Squeezing a lever on this pipette drives its housing down to push off the tips. The cap closes the top of that housing and takes the lever's push. Heights are from the upper edge of the sleeve it sits on.

The sleeve is 114 × 20 mm outside and 111.6 × 17.6 mm inside, with round ends. At each end, on the long centre line 3 mm below the edge, it has a countersunk hole for an M2 × 4 screw.

A fixed 10 mm neck passes through the centre and guides the cap. A fixed yoke has its top, 44 × 14.8 mm, at -4 mm and must stop the housing after 6 mm of travel. Two springs rise from the yoke at 15 mm either side of the neck, 8 mm outside and 6.8 mm inside, and push the cap up.

Two lever toes, 11.2 mm apart, press on top beside the neck, from any side: with up to 71 N in all while the tips come off, and with up to 130 N once the cap lies on the yoke and the lever is squeezed hard, with 40 N. The lever's collar starts at 4.5 mm. Ethanol and 121 °C steam; 3,000 a year.

The ceiling's height sets the ejection stroke. The yoke's top is 4 mm below the sleeve's edge and the travel is 6 mm, so the ceiling lies 2 mm above the edge. With a 2 mm wall the cap is 4 mm high and stays 0.5 mm under the collar.

Glass-filled polypropylene is stiffer than plain PP under the lever's toes, and bears steam and ethanol. Moulding forms the lid, lugs and spring seats in one shot, with at least 0.6° of draft.

The neck hole is 10.2 mm, 0.1 mm clear all round, opening slightly downward for the core.

Two rings under the ceiling centre the springs from inside: 6.4 mm at the root, 6 mm at the end. They are hollow, which avoids thick lumps that would sink the top face.

A lug at each end reaches 5.7 mm into the sleeve. It is 3 mm thick, enough for a 2.5 mm long brass insert, which gives the M2 screw a metal thread.

CAD program (CadQuery, mm):

```python
"""Top cap."""

import math

import cadquery as cq

DRAFT = 0.6
NECK_D = 10
SLEEVE_L = 114
SLEEVE_W = 20
SLEEVE_WALL = 1.2
TOP_H = 4
CAP_WALL = 2
CAP_EDGE = 2.5
END_X = (SLEEVE_L - SLEEVE_W) / 2
SCREW_IN = 3
LUG_X = 52.7
LUG_H = 5.7
LUG_D = SLEEVE_W - 2 * SLEEVE_WALL - 0.2
LUG_W = 10
INSERT_D = 3
SPRING_X = 15


def turned(profile):
    """A solid of revolution about z from (diameter, height) corners."""
    return (
        cq.Workplane("XZ")
        .polyline([(d / 2, z) for d, z in profile])
        .close()
        .revolve(360, (0, 0), (0, 1))
    )


def cap_outside(height, wall=0):
    return (
        cq.Workplane("XY")
        .slot2D(SLEEVE_L - 2 * wall, SLEEVE_W - 2 * wall)
        .extrude(height - wall, taper=1)
        .faces(">Z")
        .edges()
        .fillet(max(CAP_EDGE - wall, 0.5))
    )


def end_cap(height):
    """A lid above z = 0, with a screw lug at each end that reaches down into the sleeve."""
    corner_x = END_X + math.sqrt((LUG_D / 2) ** 2 - (LUG_W / 2) ** 2)
    lugs = (
        cq.Workplane("XY", origin=(0, 0, height - CAP_WALL))
        .moveTo(LUG_X, -LUG_W / 2)
        .lineTo(corner_x, -LUG_W / 2)
        .threePointArc((END_X + LUG_D / 2, 0), (corner_x, LUG_W / 2))
        .lineTo(LUG_X, LUG_W / 2)
        .close()
        .extrude(-(height - CAP_WALL + LUG_H), taper=DRAFT)
        .mirror("YZ", union=True)
    )
    screw_holes = (
        cq.Workplane("YZ", origin=(0, 0, -SCREW_IN))
        .circle(INSERT_D / 2)
        .extrude(SLEEVE_L / 2, both=True)
    )
    return cap_outside(height).cut(cap_outside(height, CAP_WALL)).union(lugs).cut(screw_holes)


under = TOP_H - CAP_WALL
spring_seat = turned([(4, 0), (6.4, 0), (6, -2), (4.2, -2)])

result = (
    end_cap(TOP_H)
    .union(spring_seat.translate((-SPRING_X, 0, under)))
    .union(spring_seat.translate((SPRING_X, 0, under)))
    .cut(turned([(0, under), (NECK_D + 0.25, under), (NECK_D + 0.2, TOP_H), (0, TOP_H)]))
)
```
